Behind the front apron of a delivery robot, one part must hold the apron and aim three sensors through its window. Origin: column axis at the floor; x right, y rear, z up; mm.

- Deck above: underside at z 526, M3 threads at (±25,-145) and (±75,-145).
- Apron: four bosses for 3.5 screws at x ±90, z 420 and 505, their ends at y -165, driven from behind.
- Window: z 397 to 453, about 116 wide at its top, near y -205.
- Depth camera, 90 by 25 by 25: back centred at (0,-159,439), looking forward and 15° down. Two M3 from behind, 45 apart.
- Two floor rangers, 30 by 12 by 8: backs centred at (±27,-120,513), looking forward, 43° down and 19° outward. Two M3 each from behind, 20 apart.
- A guest's knee may push any boss with 50 N.

Make 2,000 a year. Aim must not depend on adjustment.

Separate brackets would add up their errors, so all the angles go into one folded sheet. It's laser cut from 4 mm 5052-H32, which takes the bends at a 5 mm inside radius.

A flange under the deck turns down into a web 198 mm wide, whose front face meets the apron's bosses at y -165. Below z 490 I cut away the middle 116 mm. The rangers' beams pass there, and a leg 41 mm wide remains at each side. A 50 N push on a lower boss bends one leg with 50 × 70 / (41 × 4² / 6) = 32 MPa.

A tongue 60 mm wide hangs in the gap and bends back by 15° for the camera. It's narrow enough for the rangers to see past on both sides.

Two wings, 32 mm wide, run back from the flange at 19° and fold down, so that their faces aim the rangers 43° down. The bends set the aim, and nothing needs adjusting.

CAD program (OpenSCAD, mm):

```openscad
// Apron bracket. Hangs under the bay deck and carries the apron; its tongue tilts the depth camera to the floor, and its wings aim the floor rangers.
//
// The part's origin is the point (0, -165, 526) from the column axis at the floor: on the deck's underside, in the plane of the web's front face. The axes are the column's.

$fn = 96;
eps = 0.01;

APRON_SEAT_Y = -165;
APRON_BOSSES = [for (x = [-90, 90], z = [420, 505]) [x, z]];
M3 = 3.4;
M4 = 4.5;
ALU_T = 4;  // the column's sheet is aluminium, which keeps the centre of mass low
ALU_BEND = 5;
MID_ALU = ALU_T / 2;
BAY_DECK_Z = 526;
APRON_BRACKET_SCREWS = [for (x = [-75, -25, 25, 75]) [x, -145]];
CAMERA_PITCH = 45;  // the camera sees the floor from 0.4 m ahead of the robot
CAMERA_TILT = 15;
CAMERA_KNEE_Z = 461;
CAMERA_DROP = 22;
CAMERA_TONGUE = 60;
CAMERA_HOLES = [[CAMERA_PITCH / 2, 0], [-CAMERA_PITCH / 2, 0]];
CAMERA_CUTOUT = [116, 490];  // width and top
FLOOR_RANGER_HOLES = [[10, 0], [-10, 0]];
FLOOR_TILT = 43;
FLOOR_SPLAY = 19;
WING = [32, 22];  // the apron bracket's wings, which carry them
WING_KNEE = [29, -127];
WING_DROP = 13;

// The point at that radius and bearing.
function polar(r, bearing) = [r * sin(bearing), -r * cos(bearing)];

function heading(v) = atan2(v.y, v.x);

module wing_places() {
    for (s = [1, -1])
        translate([s * WING_KNEE.x, WING_KNEE.y, BAY_DECK_Z - MID_ALU])
            rotate(s * FLOOR_SPLAY)
                children();
}

// Round holes down through the sheet from z = 0.
module holes(d, points) {
    for (p = points)
        translate([p.x, p.y, -ALU_T - eps])
            cylinder(d = d, h = ALU_T + 2 * eps);
}

// A strip in the YZ plane, bent once along a middle line of three points; radius is the inside one.
module folded(middle_line, width, thickness = ALU_T, radius = ALU_BEND) {
    a = middle_line[0];
    b = middle_line[1];
    c = middle_line[2];
    way = (b - a) / norm(b - a);
    next = (c - b) / norm(c - b);
    turn = atan2(cross(way, next), way * next);
    s = sign(turn);
    start = heading(way);
    middle = radius + thickness / 2;
    setback = middle * tan(abs(turn) / 2);
    centre = b - way * setback - s * polar(middle, start);
    steps = ceil($fn * abs(turn) / 360);

    inside = [
        a + s * polar(-thickness / 2, start),
        for (i = [0 : steps]) centre + s * polar(radius, start + turn * i / steps),
        c + s * polar(-thickness / 2, start + turn)
    ];
    outside = [
        c + s * polar(thickness / 2, start + turn),
        for (i = [steps : -1 : 0]) centre + s * polar(radius + thickness, start + turn * i / steps),
        a + s * polar(thickness / 2, start)
    ];

    rotate([90, 0, 90])
        linear_extrude(width, center = true)
            polygon(concat(inside, outside));
}

knee = [MID_ALU, CAMERA_KNEE_Z - BAY_DECK_Z];
tongue = polar(CAMERA_DROP + 12, CAMERA_TILT);
column = [0, -APRON_SEAT_Y, -BAY_DECK_Z];

difference() {
    union() {
        difference() {
            folded([[28, -MID_ALU], [MID_ALU, -MID_ALU], [MID_ALU, -116]], 198);
            translate([-CAMERA_CUTOUT[0] / 2, -10, CAMERA_CUTOUT[1] - BAY_DECK_Z - 100])
                cube([CAMERA_CUTOUT[0], 20, 100]);
        }
        folded([[MID_ALU, -20], knee, knee + tongue], CAMERA_TONGUE);
        translate(column)
            wing_places()
                folded([[-18, 0], [0, 0], polar(WING[1], FLOOR_TILT)], WING[0]);
    }

    translate([0, -APRON_SEAT_Y, 0])
        holes(M3, APRON_BRACKET_SCREWS);
    translate([0, 0, -BAY_DECK_Z])
        rotate([90, 0, 0])
            holes(M4, APRON_BOSSES);
    translate(column) {
        translate([0, APRON_SEAT_Y + MID_ALU, CAMERA_KNEE_Z])
            rotate([90 + CAMERA_TILT, 0, 0])
                translate([0, -CAMERA_DROP, MID_ALU])
                    holes(M3, CAMERA_HOLES);
        wing_places()
            rotate([90 + FLOOR_TILT, 0, 0])
                translate([0, -WING_DROP, MID_ALU])
                    holes(M3, FLOOR_RANGER_HOLES);
    }
}
```
